Needed: a top platform for a small quadcopter, 100 a year, that carries the battery and shields the flight controller below. Datum: platform centre, X lengthwise.

- It rests on four M3 posts at (±56, ±20), with a nut above and below on each.
- The battery is 105 × 33 × 25 mm, lies along X, and is held by a strap at least 15 mm wide.
- The body plate is 23.5 mm below; the controller on its pad takes 15 mm of that.
- Acceptance load: 49 N at the centre, without touching the controller.
- It must not conduct.
- Rotors of 254 mm diameter turn about (±159, ±159).

Bare boards sit underneath, so the platform is FR4 without copper, routed from 1.6 mm sheet. The posts are 112 mm apart, and 49 N in the middle gives 49 × 112 / 4 = 1,372 N mm. Across the strap slots 49.5 mm of width remains, a modulus of 21 mm³, so the stress is 65 MPa. The sag is about 5 mm, which leaves 3.5 of the 8.5 mm above the controller. The strap passes under the platform there and can be up to 2 mm thick, the width of its slots, so 1.5 mm stays clear.

The main strip is 40 mm wide. It widens to 53.5 mm in the middle, because the strap slots must lie outside the 33 mm battery and still keep an edge. The slots are 34 mm long and 2 mm wide. Near each end, ears 51 mm across give the post holes 3.9 mm of edge; without them the holes would break through the side.

Two keyhole openings, 11.5 mm at their widest, lie under the battery at X ±33.

CAD program (CadQuery, mm):

```python
"""Deck."""

import math

import cadquery as cq

SHEET = 1.6  # natural FR4 glass-epoxy, without copper
INSIDE_R = 1.2  # inside corners of routed plates, for a 2 mm cutter
M3_HOLE = 3.2  # ISO 273 close fit
STRAP_SLOT = 2.0
DECK_LENGTH = 126.0
DECK_WIDTH = 40.0
DECK_BULGE = (50.0, 42.0, 53.5)  # length at its root and at its edge, width over both
DECK_EAR = (49.0, 52.0, 60.0)  # X of its root and of its two corners
DECK_EAR_WIDTH = 51.0
POST_X = 56.0
POST_Y = 20.0
KEYHOLE_X = 33.0
KEYHOLE_BAR = (27.5, 6.0)
KEYHOLE_D = 11.5
WAVE_X = (16.0, 8.5, 4.5)  # end of the strap slot, and the two ends of its slope
WAVE_Y = (22.5, 20.5)
WAVE_BEND = 4.0
CORNERS = [(1, -1), (1, 1), (-1, 1), (-1, -1)]  # the signs of X and Y for the four posts


def four(x, y):
    """A point and its mirror images in both axes."""
    return [(sx * x, sy * y) for sx, sy in CORNERS]


def deck_strap_line():
    """The middle line of a strap slot in the deck."""
    end, high, low = WAVE_X
    y_high, y_low = WAVE_Y
    slope = math.atan2(y_high - y_low, high - low)
    t = WAVE_BEND * math.tan(slope / 2)  # from a corner to the ends of its bend
    dx, dy = t * math.cos(slope), t * math.sin(slope)
    return (
        cq.Workplane("XY")
        .moveTo(end, y_high)
        .lineTo(high + t, y_high)
        .tangentArcPoint((high - dx, y_high - dy), relative=False)
        .lineTo(low + dx, y_low + dy)
        .tangentArcPoint((low - t, y_low), relative=False)
        .lineTo(-low + t, y_low)
        .tangentArcPoint((-low - dx, y_low + dy), relative=False)
        .lineTo(-high + dx, y_high - dy)
        .tangentArcPoint((-high - t, y_high), relative=False)
        .lineTo(-end, y_high)
    )


side, end = DECK_WIDTH / 2, DECK_LENGTH / 2
root, edge, bulge = (size / 2 for size in DECK_BULGE)
quarter = [
    (end, side),
    (DECK_EAR[2], DECK_EAR_WIDTH / 2),
    (DECK_EAR[1], DECK_EAR_WIDTH / 2),
    (DECK_EAR[0], side),
    (root, side),
    (edge, bulge),
]
half = quarter + [(-x, y) for x, y in quarter[::-1]]
outline = half + [(x, -y) for x, y in half[::-1]]

# The corners that a router's cutter cannot reach into are rounded
deck = (
    cq.Workplane("XY")
    .polyline(outline)
    .close()
    .extrude(SHEET)
    .edges("|Z")
    .filter(lambda e: abs(abs(e.Center().y) - side) < 0.01 and abs(e.Center().x) < DECK_EAR[0] + 0.01)
    .fillet(INSIDE_R)
)

keyhole = (
    cq.Workplane("XY")
    .center(KEYHOLE_X, 0)
    .rect(*KEYHOLE_BAR)
    .extrude(SHEET)
    .edges("|Z")
    .fillet(INSIDE_R)
    .union(cq.Workplane("XY").center(KEYHOLE_X, 0).circle(KEYHOLE_D / 2).extrude(SHEET))
)
deck = deck.cut(keyhole).cut(keyhole.mirror("YZ"))

strap_slot = deck_strap_line().offset2D(STRAP_SLOT / 2).extrude(SHEET)
deck = deck.cut(strap_slot).cut(strap_slot.mirror("XZ"))

result = (
    deck.faces(">Z")
    .workplane(origin=(0, 0, 0))
    .pushPoints(four(POST_X, POST_Y))
    .hole(M3_HOLE)
)
```
